Spray gets in where the arms leave the drone's body, and I'd like you to stop it. Each arm sits in a block 70 mm wide and 14 mm deep along the arm. Behind it only the two plates run on inward, with open space between them. The block stands on the bottom plate and has a deck plate on top, 53 mm above its foot. The removable plastic cover has a notch over it, 74 mm wide and 55 mm high, with 3 mm corners.

Measured inward from the block's outer face, the cover's edge crosses between 9 and 27 mm, depending on the arm, and over the top never nearer than 12 mm. Two button heads of 7.6 mm stand on the deck 7 mm in, 15 mm to each side of the middle.

The cover comes off often and must drop back on without care. Fertiliser, sun and a hose every evening. Six to a drone, 1,800 a year.

The cover's notch leaves 2 mm round the block on both sides and on top. An arch of 2.5 mm rubber fills that and is squeezed by 0.5 mm, which seals yet lets the cover drop on by hand. EPDM stands up to sun, water and fertiliser, and a simple mould gives the arch its shape in one shot.

It is 70 mm wide inside, so it sits on the block, and its legs reach down to the bottom plate. The outer corners have a 3.5 mm radius to suit the notch.

The arch is 36 mm long. That covers the cover's edge on every arm, with 9 mm to spare at the deepest one, so one length serves all six.

On the two arms that point straight out to left and right, the block alone can't back the legs. There the cover crosses 22 to 27 mm in, 8 to 13 mm past the block. With nothing behind them the legs would bend away instead of being squeezed, and the hose would get past. So each leg has a rubber heel behind the block, 18 mm long, 15 mm thick and 50 mm high. It fills the space between the plates, from the block's side to the arm's 40 mm tube, which runs through the middle. The tube and the plates keep it from giving way, and it backs the leg to 32 mm in, 5 mm past the cover's deepest crossing. It can't run on to the arch's end, because on the two rear arms a screw head stands on the bottom plate from 33.6 mm in.

The other four arms could do without heels, but have them so that one mould serves all six. The two heels add 27 cm³ of rubber to each arch, about 32 g, or 0.2 kg to a drone, and such thick rubber takes longer to cure.

To fit the arch, spread its legs over the deck plate and push the heels in between the plates from the sides, while the glue is wet. On all six arms the legs are glued to the block's sides, and the heels to its inner face and to both plates. Outside the cover's edge nothing presses the legs on, and the block's two halves stand 2 mm apart: water that creeps behind a loose leg runs in through that slit, or past a loose heel. The price is that the legs and heels have to be cut free, and glued again, whenever the deck plate comes off for a repair.

Two slots, 9 mm wide and open at the outer end, clear the screw heads. They stop 11.5 mm in, just short of where the cover bears on top. The arch is glued to the deck and stays there when the cover is lifted.

The model, in build123d:

```python
"""Notch seal. A rubber arch over each arm's root, on which the canopy's notch bears. Its x runs inward from the seat's outer face, and its z counts from the arm's axis, 25 above the seat's foot.
Its legs are glued to the seat's sides, and its heels to the seat's inner face and to both plates."""

from build123d import *

TUBE_D = 40
PLATE_T = 3
SEAT_H = 25
SEAT_W = 70
SEAT_T = 14
DECK_SCREW_Y = 15
DECK_Z = SEAT_H + PLATE_T
NOTCH_GAP, NOTCH_CORNER = 2, 3
NOTCH_SEAL_L, NOTCH_SEAL_T, NOTCH_SEAL_SLOT = 36, 2.5, 9
NOTCH_HEEL_L = 18  # stops short of a screw head on the bottom plate


def notch_seal_blank():
    with BuildPart() as blank:
        with BuildSketch(Plane.YZ) as arch:
            with Locations((0, -SEAT_H)):
                Rectangle(SEAT_W + 2 * NOTCH_SEAL_T, SEAT_H + DECK_Z + NOTCH_SEAL_T, align=(Align.CENTER, Align.MIN))
                fillet(arch.vertices().group_by(Axis.Y)[-1], NOTCH_CORNER + NOTCH_SEAL_T - NOTCH_GAP)
                Rectangle(SEAT_W, SEAT_H + DECK_Z, align=(Align.CENTER, Align.MIN), mode=Mode.SUBTRACT)
        extrude(amount=NOTCH_SEAL_L)
    return blank.part


with BuildPart() as seal:
    add(notch_seal_blank())
    with BuildSketch(Plane.XY.offset(DECK_Z)):  # round the screw heads
        with GridLocations(0, 2 * DECK_SCREW_Y, 1, 2):
            SlotCenterToCenter(SEAT_T, NOTCH_SEAL_SLOT)
    extrude(amount=NOTCH_SEAL_T, mode=Mode.SUBTRACT)
    with Locations((SEAT_T, 0, 0)), GridLocations(0, (SEAT_W + TUBE_D) / 2, 1, 2):  # heels that back the legs behind the seat, out to the arm's tube
        Box(NOTCH_HEEL_L, (SEAT_W - TUBE_D) / 2, 2 * SEAT_H, align=(Align.MIN, Align.CENTER, Align.CENTER))

result = seal.part
```
